Cables for a robot's wrist pass through a hollow reducer shaft that spins at up to 2,080 rpm, and they must never touch it. The part that guards them is carried by a collar that turns slowly with the forearm. From the collar's front face, going back: the collar has a 27 mm bore, 9.5 mm long; the spinning shaft and its pulley, with a 29 mm bore, run from 10.5 to 105.5 mm, and the heads of the pulley's six screws, outside that bore, spin with it as far as 108.5 mm. Three M3 threads lie in the front face on a 38 mm circle, in a recess 70 mm across, where a ring of twelve M4 screw heads leaves the middle 50 mm free. The cables may press sideways with 10 N, and their plugs are drawn through one at a time, so the way must be as wide as possible. Yearly number: 1,000.

Cable room, wall and running gap share a 29 mm bore. I make the tube 26.8 mm outside and 23 mm inside: a 1.9 mm wall with 1.1 mm of air to the spinning shaft.

Only the front end can be held. The collar's short bore can't keep a long tube straight, so a 46 mm flange, 3 mm thick, is screwed flat to the front face and does that. The tube runs back 113.5 mm, 8 mm past the pulley and 5 mm past its screw heads, so no cable can droop onto them. With 10 N at the free end it bends by about 0.15 mm, a small part of the gap.

Acetal slides well against cable jackets and turns cleanly from rod. The cables press on both mouths of the bore while the tube turns, and sharp edges there can cut their jackets, so both are rounded to a 1 mm radius. At the free end that leaves a flat 0.4 mm wide inside the outer chamfer. If the tube ever did touch the shaft, it would rub without scoring it. Three 3.4 mm holes take the M3 screws.

The part in build123d (millimetres):

```python
"""Cable liner. Keeps the wrist cables off the reducer's fast hollow shaft"""

import math
from typing import NamedTuple
from build123d import *

LEAD_IN = 0.5
PITCH = {3: 0.5, 4: 0.7, 5: 0.8, 6: 1, 8: 1.25, 10: 1.5, 12: 1.75, 16: 2}
CLEAR = {3: 3.4, 4: 4.5, 5: 5.5, 6: 6.6, 8: 9, 10: 11, 12: 13.5, 16: 18}
DRILL_RUN_ON = 2.5  # pitches of plain hole under a blind thread


class Holes(NamedTuple):
    """Like holes in one face, whose z points out of the metal."""
    face: Location
    points: list
    d: float
    depth: float
    kind: str = "clear"  # clear, blind, reamed, jig reamed, tapped or tapped through
    counterbore: tuple = ()  # across, deep
    pitch: float = 0  # of a fine thread


def ring(circle, count, start=0):
    return polar(circle / 2, *(start + 360 * k / count for k in range(count)))


def polar(radius, *angles):
    return [(radius * math.cos(math.radians(a)), radius * math.sin(math.radians(a))) for a in angles]


def facing(origin, normal, x_dir=(1, 0, 0)):
    return Plane(origin, x_dir, normal).location


def under(z):
    return facing((0, 0, z), (0, 0, -1))


COLLAR_WEB = 227.5
LINER_D, LINER_BORE, LINER_FLANGE, LINER_START = 27, 23, (46, 3), 114
LINER_HOLES = Holes(under(-LINER_FLANGE[1]), ring(38, 3, 60), CLEAR[3], LINER_FLANGE[1])


def outline(points):
    """A closed sketch through the points; a third number rounds that corner."""
    with BuildSketch(mode=Mode.PRIVATE) as sketch:
        Polygon(*[p[:2] for p in points], align=None)
        for x, y, *radius in points:
            if radius:
                fillet(sketch.vertices().sort_by_distance((x, y, 0))[0], radius[0])
    face = sketch.face()
    return face if face.normal_at().Z > 0 else -face


def turned(profile, place=Location()):
    """The body that a profile of radius and height sweeps about the z of a place."""
    with BuildPart(mode=Mode.PRIVATE) as body:
        revolve(Plane.XZ * outline(profile), Axis.Z)
    return place * body.part


def spots(holes, lift=0):
    return [holes.face * Pos(x, y, lift) for x, y in holes.points]


def drilled_size(holes):
    """Diameter and full depth of the drill that opens the holes."""
    if holes.kind.startswith("tapped"):
        pitch = holes.pitch or PITCH[holes.d]
        return round(holes.d - pitch + 0.01, 1), holes.depth + DRILL_RUN_ON * pitch * (holes.kind == "tapped")
    return holes.d - 0.2 * holes.kind.endswith("reamed"), holes.depth + (holes.kind == "reamed")


def point_length(holes):
    """Of the cone under a blind hole: the jig's drills have 118 degrees, the mill's 140."""
    return drilled_size(holes)[0] / 2 / math.tan(math.radians(59 if holes.kind == "jig reamed" else 70))


def drill(*groups):
    """Takes the holes out of the piece being built."""
    for holes in groups:
        r, (core, deep) = holes.d / 2, drilled_size(holes)
        wide, sunk = holes.counterbore or (0, 0)
        profile = [(0, 0), *([(wide / 2, 0), (wide / 2, -sunk)] if wide else []), (r, -sunk), (r, -holes.depth)]
        if core < holes.d and holes.kind != "tapped through":
            profile += [(core / 2, -z) for z in sorted({holes.depth, deep})]
        point = point_length(holes) * (holes.kind in ("blind", "reamed", "jig reamed", "tapped"))
        tool = turned([*profile, (0, -deep - point)])
        add([at * tool for at in spots(holes)], mode=Mode.SUBTRACT)


def liner_profile():
    (flange, thick), r, end = LINER_FLANGE, LINER_D / 2 - 0.1, COLLAR_WEB - LINER_START
    return [(0, end), (r - LEAD_IN, end), (r, end - LEAD_IN), (r, 0), (flange / 2, 0), (flange / 2, -thick), (0, -thick)]


with BuildPart() as liner:
    revolve(Plane.XZ * outline(liner_profile()), Axis.Z)
    Hole(LINER_BORE / 2)
    fillet(liner.edges().filter_by(GeomType.CIRCLE).group_by(SortBy.RADIUS)[0], 1)  # both mouths of the bore, where the cables press
    drill(LINER_HOLES)

result = liner.part
```
